- Carries a rubber tyre on the output shaft of a small gear motor, in a classroom robot car.
- Datum: the tyre's mid-plane is z = 0, and z runs outward along the axle.
- Shaft: nylon, Ø5.4 with two flats 3.6 apart. It leaves the gearbox at z −15.5 and ends at z −6.5.
- The car's side wall stands at z −14. Screw heads on it reach z −11.1, between radii 18 and 26.
- Tyre: 15 wide; free bore Ø56.8 over the middle 10 mm and Ø52.8 in the 2.5 mm bead at each side. It is stretched on by hand.
- Outward there is room to z +15.
- Load 1.2 N on the tyre; 0.078 N m at stall, both ways.
- Pupils push it on and pull it off by hand.
- 10,000 a year, for dry rooms.

ABS, injection moulded in a two-plate mould: every opening runs along the axle, so no slides are needed.

A barrel of Ø58 × 10 mm stretches the tyre by 2%, and the beads sit beyond its edges. The face and barrel are 1.6 mm thick, and the back is cored out.

The boss reaches in to z −13.5, 0.5 mm short of the side wall, which gives a socket 7 mm deep. At stall, 78 N mm over an arm of about 2.7 mm puts 29 N on each flat, with a peak of about 5 MPa on the ABS.

The socket is at least 0.1 mm wider than the shaft, or 0.05 mm clear on each side. One rib on each flat, 5 mm long, is crushed by 0.05 mm and takes up the play. I estimate 40 N to push the wheel on, still to be tested. A shoulder stops the shaft's end.

Eight Ø8.5 openings pierce the face. Collars behind them, and four ribs to the boss, stiffen it.

The model, in FreeCAD:

```python
"""Wheel hub."""

import math

import FreeCAD as App
import Part
from FreeCAD import Vector

BOX_W = 127
CARD = 1.5
SLIT = 0.5  # between the boss and the side wall
SHAFT_D, SHAFT_FLAT, SHAFT_OUT = 5.4, 3.6, 9
TRACK = 155
TYRE_W = 15
MOTOR_Y = BOX_W / 2 - CARD  # the gearbox's outer face is bolted to the side wall
BEAD = 2.5
RIM_D, RIM_FACE, RIM_LIP = 54, 7.8, 3.5
BARREL_D, BARREL_Z = 58, TYRE_W / 2 - BEAD  # carries the tread
HUB_WALL, HUB_FILLET, DRAFT = 1.6, 0.4, 1
LEAN = math.tan(math.radians(DRAFT))
DISH_D, DISH_Z = 43, 4.5
DOME_D, DOME_Z = 18, 7
EYELETS, EYELET_D, EYELET_PCD, EYELET_DEEP = 8, 8.5, 30, 6.5
BOSS_D, BOSS_FLAT, BOSS_END = 9, 7.2, BOX_W / 2 + SLIT - TRACK / 2  # an even wall round the socket
SOCKET_D, SOCKET_FLAT, SOCKET_DRAFT = SHAFT_D + 0.1, SHAFT_FLAT + 0.1, 0.6  # clear of the TT motor's shaft
SOCKET_DEEP = MOTOR_Y + SHAFT_OUT - TRACK / 2 - BOSS_END  # the shaft's end stops on its shoulder
CRUSH, CRUSH_R, CRUSH_L = 0.05, 0.4, 5  # a rib on each flat takes the fit; the wheel goes on with about 40 N
HUB_RIBS, HUB_RIB, COLLAR = 4, 1, 0.9

ORIGIN, Z_AXIS = Vector(0, 0, 0), Vector(0, 0, 1)


def profile(*corners):
    """Face on the XZ plane from corners (x, z) or (x, z, fillet radius)."""
    points = [Vector(c[0], 0, c[1]) for c in corners]
    starts, ends, arcs = [], [], []
    for i, corner in enumerate(corners):
        p = points[i]
        if len(corner) == 2:
            starts.append(p)
            ends.append(p)
            arcs.append(None)
            continue
        radius = corner[2]
        back = (points[i - 1] - p).normalize()
        ahead = (points[(i + 1) % len(points)] - p).normalize()
        half = back.getAngle(ahead) / 2
        reach = radius / math.tan(half)
        middle = p + (back + ahead).normalize() * (radius / math.sin(half) - radius)
        starts.append(p + back * reach)
        ends.append(p + ahead * reach)
        arcs.append(Part.Arc(starts[-1], middle, ends[-1]).toShape())
    edges = []
    for i, arc in enumerate(arcs):
        edges.append(Part.LineSegment(ends[i - 1], starts[i]).toShape())
        if arc:
            edges.append(arc)
    return Part.Face(Part.Wire(edges))


def flatted(diameter, flat, z):
    """Outline of a round with two flats, at height z."""
    r, x = diameter / 2, flat / 2
    y = math.sqrt(r**2 - x**2)
    a, b, c, d = Vector(x, -y, z), Vector(x, y, z), Vector(-x, y, z), Vector(-x, -y, z)
    return Part.Wire([
        Part.LineSegment(a, b).toShape(),
        Part.Arc(b, Vector(0, r, z), c).toShape(),
        Part.LineSegment(c, d).toShape(),
        Part.Arc(d, Vector(0, -r, z), a).toShape(),
    ])


def around(shape, count):
    """Copies of a shape about the axle, the first in line with an eyelet."""
    return [shape.rotated(ORIGIN, Z_AXIS, 180 / EYELETS + i * 360 / count) for i in range(count)]


def hub_face():
    """Half section of all that lies within the hub's outer face and barrel."""
    rim, barrel = RIM_D / 2, BARREL_D / 2
    return profile(
        (0, DOME_Z),
        (0, -BARREL_Z),
        (barrel + BARREL_Z * LEAN, -BARREL_Z),
        (barrel - BARREL_Z * LEAN, BARREL_Z, 1.2),
        (rim, BARREL_Z),
        (rim - 0.1, RIM_FACE, 1.2),
        (rim - RIM_LIP, RIM_FACE, 1.2),
        (DISH_D / 2, DISH_Z, 1),
        (DOME_D / 2, DISH_Z),
        (DOME_D / 2 - 2, DOME_Z, 4),
    )


def hub_eyelets():
    """The eight drafted openings in the dish."""
    eyelet = Part.makeCone(EYELET_D / 2 - 0.15, EYELET_D / 2 + 0.02, EYELET_DEEP + 1,
                           Vector(EYELET_PCD / 2, 0, DISH_Z - EYELET_DEEP))
    return around(eyelet, EYELETS)


def hub_ribs():
    """Ribs under the dome, from the boss to the collars."""
    inner, outer = BOSS_FLAT / 2 - 0.3, (EYELET_PCD - EYELET_D) / 2 - 0.5
    outlines = []
    for z in (0, DOME_Z):
        x1, x2, y = inner - z * LEAN, outer + z * LEAN, HUB_RIB / 2 + z * LEAN
        outlines.append(Part.makePolygon([
            Vector(x1, -y, z), Vector(x2, -y, z), Vector(x2, y, z), Vector(x1, y, z), Vector(x1, -y, z)]))
    rib = Part.makeLoft(outlines, True, True)
    within = profile(
        (0, DOME_Z - HUB_WALL / 2),
        (DOME_D / 2 - 2.8, DOME_Z - HUB_WALL / 2),
        (DOME_D / 2 - 0.4, DISH_Z - HUB_WALL / 2),
        (DOME_D, DISH_Z - HUB_WALL / 2),
        (DOME_D, -1),
        (0, -1),
    ).revolve(ORIGIN, Z_AXIS, 360)
    return around(rib.common(within), HUB_RIBS)


rim, barrel = RIM_D / 2 - HUB_WALL, BARREL_D / 2 - HUB_WALL
step, lip, dish, dome = (z - HUB_WALL for z in (BARREL_Z, RIM_FACE, DISH_Z, DOME_Z))
hub = hub_face().revolve(ORIGIN, Z_AXIS, 360)

# cored from the inner side, round the boss
hollow = profile(
    (0, BOSS_END),
    (barrel - BOSS_END * LEAN, BOSS_END),
    (barrel - step * LEAN, step, HUB_FILLET),
    (rim, step, HUB_FILLET),
    (rim - 0.1, lip, HUB_FILLET),
    (RIM_D / 2 - RIM_LIP + 0.7, lip, HUB_FILLET),
    (DISH_D / 2 + 0.8, dish, HUB_FILLET),
    (DOME_D / 2 - 0.8, dish, HUB_FILLET),
    (DOME_D / 2 - 3.2, dome, HUB_FILLET),
    (0, dome),
)
hub = hub.cut(hollow.revolve(ORIGIN, Z_AXIS, 360))
spread = 2 * (dome - BOSS_END) * math.tan(math.radians(SOCKET_DRAFT))
boss = Part.makeLoft([flatted(BOSS_D, BOSS_FLAT, BOSS_END),
                      flatted(BOSS_D + spread, BOSS_FLAT + spread, dome)], True, True)

# collars behind the openings, and ribs from them to the boss
collar = EYELET_D / 2 + COLLAR
collars = around(Part.makeCone(collar, collar + 0.15, EYELET_DEEP - 0.5,
                               Vector(EYELET_PCD / 2, 0, DISH_Z - EYELET_DEEP)), EYELETS)
hub = hub.multiFuse([boss] + collars + hub_ribs()).removeSplitter()
hub = hub.cut(hub_eyelets())

# socket for the motor's shaft, with its lead-in; the core pin runs on behind its shoulder
shoulder = BOSS_END + SOCKET_DEEP
ease = 2 * SOCKET_DEEP * math.tan(math.radians(SOCKET_DRAFT))
socket = Part.makeLoft([flatted(SOCKET_D + ease, SOCKET_FLAT + ease, BOSS_END),
                        flatted(SOCKET_D, SOCKET_FLAT, shoulder)], True, True)
hub = hub.cut(socket)

crush_ribs = []  # crush ribs, without draft, each behind a ramp
for side in (-1, 1):
    x = side * (SHAFT_FLAT / 2 + CRUSH_R - CRUSH)
    crush_ribs.append(Part.makeCylinder(CRUSH_R, CRUSH_L, Vector(x, 0, shoulder - CRUSH_L)))
    crush_ribs.append(Part.makeCone(CRUSH_R / 4, CRUSH_R, 1, Vector(x, 0, shoulder - CRUSH_L - 1)))
hub = hub.multiFuse(crush_ribs).removeSplitter()

hub = hub.cut(Part.makeCone(SOCKET_D / 2 + 0.4, SOCKET_FLAT / 2 - 0.2, 1, Vector(0, 0, BOSS_END)))

pin_r = (SHAFT_FLAT - 0.3) / 2
pin_y = (SHAFT_D - 0.6) / 2 - pin_r
pin_end = pin_r - (dome - shoulder) * LEAN
pin = profile((-pin_r, shoulder), (pin_r, shoulder), (pin_end, dome), (-pin_end, dome))
pin = pin.extrude(Vector(0, 2 * pin_y, 0)).translated(Vector(0, -pin_y, 0))
pin_side = Part.makeCone(pin_r, pin_end, dome - shoulder, Vector(0, pin_y, shoulder), Z_AXIS, 180)
pin = pin.multiFuse([pin_side, pin_side.rotated(ORIGIN, Z_AXIS, 180)]).removeSplitter()
hub = hub.cut(pin)

result = hub
Part.show(result)
```
